The thumb of a prosthetic hand uses the same moulded tube as the fingers, but its outer joint should only give by 8° and not bend through 102°. This part takes up the difference. 350 a year.

Datum: the joint's axis, x toward the tip, y to the back; angles from x.
- A 2 mm pin on the thumb's tip circles the joint at 5.2 mm. It rests at -35° and must be stopped at -43°.
- The tube has a curved way for this pin, open toward the palm, with its inner wall at 4.05 mm radius and a far end that would halt the pin at -137°. From 6.1 mm radius outward the far wall turns toward the palm, leaning 9° toward the tip.
- The tip's fork passes outside, 12.3 mm wide and 7.25 mm from the axis.
- An unused 1.5 mm roller pin crosses a slot 4.2 mm wide at (-8.5, -7.1).
- A push on the back of the thumb may reach 19.6 N, 33 mm from the joint.

19.6 N at 33 mm, taken at 5.2 mm, is about 124 N on the stop. I do not want adhesive to carry that. So the part fills the way from where the pin must halt almost to the far end, to pass the push into the tube. A radial face, at -43°, would not do so: the push would also drive the part out toward the palm, turning it about the roller pin with 124 N at 6.6 mm, about 0.8 Nm, and only the adhesive would hold it. So the face that meets the pin lies at -83°, and touches the pin where it halts. The push on that face, 162 N without friction, passes the roller pin 2 mm on the side toward the back and presses the part into the way, so that adhesive only keeps it in place.

Friction works against this: the pin slides toward the palm on that face, and its drag has 11.6 mm about the roller pin against the push's 2 mm. From a coefficient of 0.17 it would pull the part out. Steel on dry nylon has about 0.3, on greased nylon about 0.1, so the face gets a dab of lithium grease once the adhesive has set. Should it run dry, the bond has to hold about 0.2 Nm.

It is a piece of ring from 4.2 to 7 mm radius, which leaves about 0.15 mm for the bond inside and clears the fork outside. At 8.4 mm wide it gives the pin a bearing pressure of about 10 MPa.

An arm 3.7 mm wide reaches back into the roller's slot and hangs on the roller pin, through a 1.8 mm hole. If the bond ever fails, the stop stays in the thumb, and a push on the greased face still presses it into the way; but with no push on it, it can swing out of the way, and then it lets the joint bend.

With 350 a year, a small sintered PA12 piece costs far less than a second mould for the tube.

The model, in FreeCAD:

```python
"""Thumb stop. Fills the guide pin's way in the thumb's tube, all but the joint's small give; it hangs on the roller's pin. The origin is on the joint."""

import math
import FreeCAD as App
import Part
from FreeCAD import Vector

TRAVEL = 90
TIP_OPEN, TIP_RATIO = 12, 1.09  # a finger's middle joint: its angle on the stop, and degrees for each of the knuckle
TIP_SHUT = TIP_OPEN + TIP_RATIO * TRAVEL
TIP_SPARE, THUMB_GIVE = 4, 8  # a middle joint could close so much further, so that the knuckle's stop takes the stall; all that the thumb's outer joint bends
TIP_STOP = TIP_SHUT + TIP_SPARE
PRINT_PLAY = 0.15  # more room in sintered nylon than in moulded
JOINT_Y = 14
KNOB_R = 7
ROLLER_BACK = 8.5
ROLLER_Y = 6.9
ROLLER_PIN_D = 1.5
ROLLER_WIDTH = 4
GUIDE_R, GUIDE_ANGLE, GUIDE_D = 5.2, -23, 2  # the pin on the thumb's tip, which stops the joint at both ends
THUMB_STOP_HALF = 4.2
THUMB_STOP_FACE = -83  # angle of the face that meets the pin, so that the push presses the stop into the way; greased after bonding


def polar(r, angle):
    return (r * math.cos(math.radians(angle)), r * math.sin(math.radians(angle)))


def turned(point, angle):
    c, s = polar(1, angle)
    return (point[0] * c - point[1] * s, point[0] * s + point[1] * c)


def plate(corners, half):
    """A plate through corners (x, y), or (x, y, radius) where they are rounded, reaching half to each side of z = 0."""
    points = [Vector(c[0], c[1], -half) for c in corners]
    solid = Part.Face(Part.makePolygon(points + points[:1])).extrude(Vector(0, 0, 2 * half))
    for x, y, radius in (c for c in corners if len(c) > 2):
        edges = [e for e in solid.Edges if e.CenterOfMass.distanceToPoint(Vector(x, y, 0)) < 1e-4]
        solid = solid.makeFillet(radius, edges)
    return solid


def cylinder(radius, x=0, y=0):
    """A cylinder along z, as long as the stop is wide."""
    return Part.makeCylinder(radius, 2 * THUMB_STOP_HALF, Vector(x, y, -THUMB_STOP_HALF))


first, last, r = GUIDE_ANGLE - TIP_OPEN - THUMB_GIVE, GUIDE_ANGLE - TIP_STOP, GUIDE_D / 2
ear = (-ROLLER_BACK, ROLLER_Y - JOINT_Y)
heel = turned((GUIDE_R + 0.8, 0.1 - r), last)
halt = polar(GUIDE_R, first)  # the pin's axis where it must stop
contact = [(halt[0] + x, halt[1] + y) for x, y in (turned((run, -r), THUMB_STOP_FACE) for run in (8, -2))]  # the face, from outside the ring to inside it

ring = cylinder(KNOB_R).cut(cylinder(GUIDE_R - r))
stop = ring.common(plate([*contact, turned((2, 0.1 - r), last), heel, (heel[0] + 1.4, -12)], THUMB_STOP_HALF))
stop = stop.fuse(plate(
    [(-2.5, -4.6), (ear[0] - 1.7, ear[1] + 2.2, 1.6), (ear[0] - 1.7, ear[1] - 1.8, 1.6), (ear[0] + 1.7, ear[1] - 1.8, 3), (-2, -6.5)],
    ROLLER_WIDTH / 2 - PRINT_PLAY,
)).removeSplitter()
stop = stop.cut(cylinder(ROLLER_PIN_D / 2 + PRINT_PLAY, *ear))

result = stop
Part.show(result)
```
